A servo lead ends in three crimped socket contacts, and this housing holds them and plugs into a receiver.

Receiver side, measured from the housing's nose: three 0.64 mm square pins at 2.54 mm pitch, in a socket for a body 8.0 x 2.7 mm. The socket takes up to 9 mm of length and has a slot on the signal side for a fin 1.1 mm proud and 0.8 mm thick, flush with one broad face.

Lead side: each contact is 10.5 mm long with a box 1.43 x 1.23 mm. A lance 0.8 mm wide rises 0.45 mm above the box and ends 5.05 mm behind the contact's front. Contacts are pushed in from the rear by hand and must stay put when the plug is pulled. Cores are 0.9 mm.

Users pull it out with their fingers, often. We need 200,000 a year.

The housing must guide three pins, refuse to go in upside down and lock the contacts, all in one piece. It is moulded in PA6, springy enough for small latch fingers.

Each contact has a cell of 1.55 x 1.35 mm that widens toward the rear, so the long mould pins draw out. A groove in the roof lets the lance pass. Over each cell is a finger 3.0 mm long and 1.4 mm wide. The lance lifts its tip, which then drops behind it with 0.1 mm to spare.

At the nose, funnels 1.5 mm wide lead the pins into 0.9 mm holes. The fin is 1.1 mm proud and ends 8.8 mm from the nose, within the socket's slot.

The body is 14 mm long, so 5 mm stays outside the socket. There it has a 0.5 mm step on one side and a 1.2 mm lug on the other for the fingers. The mould's gate sits in a dimple in the back, below the surface.

The model, in CadQuery:

```python
"""Plug housing. X runs from the nose to the lead; the latch fingers are on top, and the polarising fin is on the signal side, -Y."""

import math

import cadquery as cq

DRAFT = 0.6  # degrees on each side, by which the cells and their grooves widen toward the lead
PLUG_L, PLUG_W, PLUG_T, PLUG_PITCH = 14.0, 8.0, 2.7, 2.54
GRIP_L, GRIP_W, LUG_L, LUG_W = 5.0, 0.5, 1.6, 1.2
FIN_L, FIN_W, FIN_T = 8.8, 1.1, 0.8
DIMPLE_X, DIMPLE_D, DIMPLE_H = 11.0, 1.3, 0.15
CELL_W, CELL_H, NOSE_T, PIN_HOLE = 1.55, 1.35, 0.75, 0.9
WINDOW_X, WINDOW_L, FINGER_L, FINGER_W, FINGER_SLOT = 4.8, 1.1, 3.0, 1.4, 0.4
GROOVE_W, GROOVE_H, FINGER_TIP = 0.9, 0.95, 0.4  # the lance's way, from the pin's axis up, and the tip that it lifts
CELL_YS = [k * PLUG_PITCH for k in (1, 0, -1)]  # ground, supply, signal


def tapered(x0, x1, y, z, width, height, taper):
    """A block from x0 to x1, centred on y and z, whose sides close in by the taper angle."""
    inset = 2 * (x1 - x0) * math.tan(math.radians(taper))
    return (
        cq.Workplane("YZ", origin=(x0, y, z))
        .rect(width, height)
        .workplane(offset=x1 - x0)
        .rect(width - inset, height - inset)
        .loft(ruled=True)
    )


def cell(x0, x1, y):
    """A contact cell, widening toward the lead. A groove in its roof passes the contact's lance as far as the finger's tip."""
    tip = WINDOW_X + WINDOW_L + FINGER_TIP
    room = tapered(x0, x1, y, PLUG_T / 2, CELL_W, CELL_H, -DRAFT)
    groove = tapered(tip, x1, y, (PLUG_T + GROOVE_H) / 2, GROOVE_W, GROOVE_H, -DRAFT)
    return room.union(groove)


def pin_hole(y):
    """A funnel in the plug's nose."""
    funnel = tapered(0, 0.3, y, PLUG_T / 2, PIN_HOLE + 0.6, PIN_HOLE + 0.6, 45)
    bore = cq.Workplane("YZ", origin=(0.3, y, PLUG_T / 2)).rect(PIN_HOLE, PIN_HOLE).extrude(NOSE_T - 0.3)
    return funnel.union(bore)


side = PLUG_W / 2
plug = (
    cq.Workplane("XY")
    .polyline([(0, side), (0, 0.5 - side), (0.5, -side), (PLUG_L - LUG_L, -side), (PLUG_L - LUG_L, -side - LUG_W), (PLUG_L, -side - LUG_W),
               (PLUG_L, side + GRIP_W), (PLUG_L - GRIP_L, side + GRIP_W), (PLUG_L - GRIP_L, side)])
    .close()
    .extrude(PLUG_T)
)
fin = (
    cq.Workplane("XY", origin=(0, 0, PLUG_T - FIN_T))
    .polyline([(0.5, -side), (0.5 + FIN_W, -side - FIN_W), (FIN_L - FIN_W, -side - FIN_W), (FIN_L, -side)])
    .close()
    .extrude(FIN_T)
)
plug = plug.union(fin)
for y in CELL_YS:
    plug = plug.cut(cell(NOSE_T, PLUG_L, y)).cut(pin_hole(y))

# The window and slots that free the three fingers
depth = (PLUG_T - CELL_H) / 2 + 0.1
fingers = (
    cq.Workplane("XY", origin=(0, 0, PLUG_T))
    .pushPoints([(WINDOW_X + WINDOW_L + FINGER_L / 2, y) for y in CELL_YS])
    .rect(FINGER_L, FINGER_W)
    .extrude(-depth)
)
window = (
    cq.Workplane("XY", origin=(0, 0, PLUG_T))
    .center(WINDOW_X + (WINDOW_L + FINGER_L) / 2, 0)
    .rect(WINDOW_L + FINGER_L, 2 * (PLUG_PITCH + FINGER_SLOT) + FINGER_W)
    .extrude(-depth)
    .cut(fingers)
)
plug = plug.cut(window)

# The gate's dimple in the back
dimple = cq.Solid.makeCone(DIMPLE_D / 2, DIMPLE_D / 2 - DIMPLE_H, DIMPLE_H, pnt=cq.Vector(DIMPLE_X, 0, 0))
plug = plug.cut(cq.Workplane(obj=dimple))

result = plug
```
